A robot's harness, a greased bundle 12 mm thick with air hoses in it, enters a turning tube inside the elbow. It needs leading in without chafing, over ±175 degrees of turn. 1,500 a year.

Origin on the elbow axis (y), x forward along the arm, z up, in mm. The tube runs along y = 0, z = 20. Its open rear end is at x = 55.5, outside diameter 18.6, bore 17. A spinning pulley round it starts at x = 62.5, and its screw heads, 10 mm and more from the tube's axis, at x = 59.5. The bundle first climbs behind the tube's end and to the left of its axis, at y = 17 to 23 between x = 0 and 40, and turns back under the elbow's roof. It then comes down behind, through y = -9, z = 15 at x = -30, and flexes as the arm rolls.

Below lies a motor whose top is at z = 7, from x = -21.5 to 56.5. Its rear cap, to x = -37.5, is 2 mm lower, and two plugs with their leads rise from it between x = -35.3 and -22.3. The hoses must not rest on it. You may fix to one M3 thread at y = -12, z = 47, in a face at x = 2.5 that looks rearward.

Hoses slide on this piece at every roll, so it is acetal, which is slippery and wears little. Funnel, ear and apron in one piece call for moulding.

The funnel narrows from 25 to 16.4 mm over 53 mm, and its mouth is rounded. It ends in a 19 mm socket that covers the last 3 mm of the tube with 0.2 mm of play all round. The bundle never meets the turning rim, and because 16.4 is less than the tube's 17 it meets no step on its way in. The socket ends at x = 58.5, 1 mm short of the pulley's screw heads.

A flat apron, 36 mm wide and 56 long, runs beside and behind the mouth at z = 8.5. It holds the hoses 1.5 mm and its own thickness off the motor. Its rear end is at x = -20. The bundle's underside is at z = 9 just behind it and the apron's top at 10.5, so the hoses would chafe on a square edge at every roll. The upper rear edge is therefore rounded to 1.5 mm, like the mouth. One ear, 2.5 mm thick, reaches up to the screw. The mould parts in two plates at the mouth.

CAD program (CadQuery, mm):

```python
"""A4 cable guide. Its ear is screwed to the elbow housing, and its socket runs on the end of the sleeve"""

import math

import cadquery as cq

ELBOW_OFFSET = 20
CLEARANCE = {2.5: 2.9, 3: 3.4, 4: 4.5, 5: 5.5, 8: 9}


class GUIDE:
    x = 0
    length = 54.5
    mouth = (-1, 23.5)
    throat = (0, ELBOW_OFFSET)
    bore = (25, 16.4)
    outside = (29.4, 21)
    socket = (19, 4)
    lip = 1.5
    ear = (-12, 47)
    ear_width = 9
    ear_t = 2.5

    class apron:
        reach = (-20, 36)
        y = (-16, 20)
        z = 8.5
        t = 2.2
        edge = (1.5, 9)


def guide_cone(start, d_start, end, d_end):
    """A leaning cone about the cable guide's mouth and throat."""
    return (
        cq.Workplane("YZ", origin=(start, *GUIDE.mouth))
        .circle(d_start / 2)
        .workplane(offset=end - start, origin=(end, *GUIDE.throat))
        .circle(d_end / 2)
        .loft()
    )


def guide_bore():
    g = GUIDE
    above_apron = cq.Workplane("XY", origin=(0, 0, g.apron.z + g.apron.t)).box(1000, 1000, 100, centered=(True, True, False))
    lip = trumpet(g.bore[0] / 2, g.lip).intersect(above_apron)
    return guide_cone(g.x + g.lip, g.bore[0], g.x + g.length, g.bore[1]).union(lip)


def apron_edge():
    """What a quarter round takes from the apron's upper rear edge, over which the hoses slide."""
    x, (r, z) = GUIDE.apron.reach[0], GUIDE.apron.edge  # radius, and z of its centre below the drafted top
    round_r = r + 0.01
    mid = round_r * math.sqrt(0.5)
    return (
        cq.Workplane("XZ")
        .moveTo(x + r, z + round_r)
        .threePointArc((x + r - mid, z + mid), (x + r - round_r, z))
        .lineTo(x - 1, z)
        .lineTo(x - 1, z + 2 * r)
        .lineTo(x + r, z + 2 * r)
        .close()
        .extrude(30, both=True)
    )


def trumpet(r, flare):
    """What a quarter round takes from the mouth of a bore."""
    mid = flare * (1 - math.sqrt(0.5))
    return (
        cq.Workplane("XY", origin=(GUIDE.x, *GUIDE.mouth))
        .moveTo(0, r + flare)
        .lineTo(0, 0)
        .lineTo(flare, 0)
        .lineTo(flare, r)
        .threePointArc((mid, r + mid), (0, r + flare))
        .close()
        .revolve(360, (0, 0, 0), (1, 0, 0))
    )


g, apron, (socket, depth) = GUIDE, GUIDE.apron, GUIDE.socket

# Ear and the ring about the mouth
dy, dz = g.ear[0] - g.mouth[0], g.ear[1] - g.mouth[1]
guide = (
    cq.Workplane("YZ", origin=(g.x, 0, 0))
    .moveTo((g.mouth[0] + g.ear[0]) / 2, (g.mouth[1] + g.ear[1]) / 2)
    .slot2D(math.hypot(dy, dz) + g.ear_width, g.ear_width, math.degrees(math.atan2(dz, dy)))
    .extrude(g.ear_t)
)
ring = cq.Workplane("YZ", origin=(g.x, *g.mouth)).circle(g.outside[0] / 2).extrude(g.ear_t)
guide = guide.union(ring)

# Apron, drafted both ways from the mouth
deck = cq.Sketch().rect(apron.y[1] - apron.y[0], apron.t).vertices().fillet(0.8)
for reach in apron.reach:
    guide = guide.union(
        cq.Workplane("YZ", origin=(g.x, sum(apron.y) / 2, apron.z + apron.t / 2))
        .placeSketch(deck)
        .extrude(reach, taper=0.6)
    )

guide = guide.union(guide_cone(g.x + g.ear_t, g.outside[0], g.x + g.length + depth, g.outside[1]))

# Bore, apron edge and socket
socket_cone = cq.Solid.makeCone(
    socket / 2, (socket + 0.1) / 2, depth, cq.Vector(g.x + g.length, *g.throat), cq.Vector(1, 0, 0)
)
guide = guide.cut(guide_bore()).cut(apron_edge()).cut(cq.Workplane(obj=socket_cone))

# Screw hole in the ear
screw_hole = (
    cq.Workplane("YZ", origin=(g.x, *g.ear))
    .circle(CLEARANCE[3] / 2)
    .extrude(2 * g.ear_t, both=True)
)
result = guide.cut(screw_hole)
```
